Torque of up to 0.55 N m, reversing, has to pass from a stepper motor to a ball screw without play. With the motor's front face as datum, the 5 mm motor shaft reaches 24 mm out. The screw's 8 mm journal runs from 19 to 30 mm, and its end is hollow, so that the shaft's tip enters it freely. There is no other bearing at this end of the screw, so the part must also hold the two shafts in line. It carries no working thrust. The motor's mounting plate ends 8 mm from the datum, with a 24 mm recess round the shaft. Beyond it a fixed pin comes within 14.5 mm of the axis, and at 31 mm the moving nut stops, with two screw heads that reach back to 27 mm and come within 12.5 mm of the axis. Both shafts must be released with a hand key. Required: 1,500 a year.

Since the screw has no other support here, the part must be rigid, and both bores must share one axis. I turn it from 6061 bar, 20 mm across and 24 mm long, and cut the 5 and 8 mm bores in one chucking.

Each shaft is held by friction, which has no play. A 0.8 mm lengthwise slit opens one wall of both bores. A cross slit halfway along parts one side into two jaws, so each closes on its own shaft.

One M3 screw per jaw passes through a 3.4 mm hole into a thread opposite. On the smaller shaft, at a friction of 0.15, 0.55 N m needs 0.55 / (2 x 0.15 x 0.0025) = 730 N of squeeze, which an M3 screw can give.

The screws sit 6.5 mm off the axis, with seats cut 2.6 mm from the slit. Their heads turn within a radius of about 11 mm and miss the pin and the nut's screw heads.

CAD program (CadQuery, mm):

```python
"""Coupling. Z runs along the shafts from its motor end, which stands 6 mm from the motor's front face."""

import cadquery as cq

CLEAR = {3: 3.4, 4: 4.5}  # clearance hole by thread
SHAFT_D = 5
COUPLING_D = 20
COUPLING_L = 24
COUPLING_EDGE = 0.5
SLIT_W = 0.8
CROSS_SLIT_Z = 12.5
CLAMP_X, CLAMP_SEAT, CLAMP_CBORE_D, CLAMP_Z = 6.5, 3, 6, (6, 18.5)
JOURNAL_D = 8

coupling = (
    cq.Workplane("XY")
    .circle(COUPLING_D / 2)
    .extrude(COUPLING_L)
    .edges("%CIRCLE")
    .chamfer(COUPLING_EDGE)
    .faces(">Z")
    .workplane(origin=(0, 0, COUPLING_L))
    .cboreHole(SHAFT_D, JOURNAL_D, COUPLING_L - CROSS_SLIT_Z)
)

# clamp screws
clamp_points = [(CLAMP_X, z) for z in CLAMP_Z]
threads = cq.Workplane("XZ").pushPoints(clamp_points).circle(3 / 2).extrude(-COUPLING_D)  # M3
clearances = cq.Workplane("XZ").pushPoints(clamp_points).circle(CLEAR[3] / 2).extrude(COUPLING_D)
seats = (
    cq.Workplane("XZ")
    .workplane(offset=CLAMP_SEAT)
    .pushPoints(clamp_points)
    .circle(CLAMP_CBORE_D / 2)
    .extrude(COUPLING_D)
)
coupling = coupling.cut(threads).cut(clearances).cut(seats)

slit = cq.Workplane("XY").box(COUPLING_D, SLIT_W, COUPLING_L, centered=(False, True, False))
# parts the two jaws
cross_slit = cq.Workplane("XY", origin=(0, -COUPLING_D / 2, CROSS_SLIT_Z)).box(
    2 * COUPLING_D, COUPLING_D, SLIT_W
)

result = coupling.cut(slit).cut(cross_slit)
```
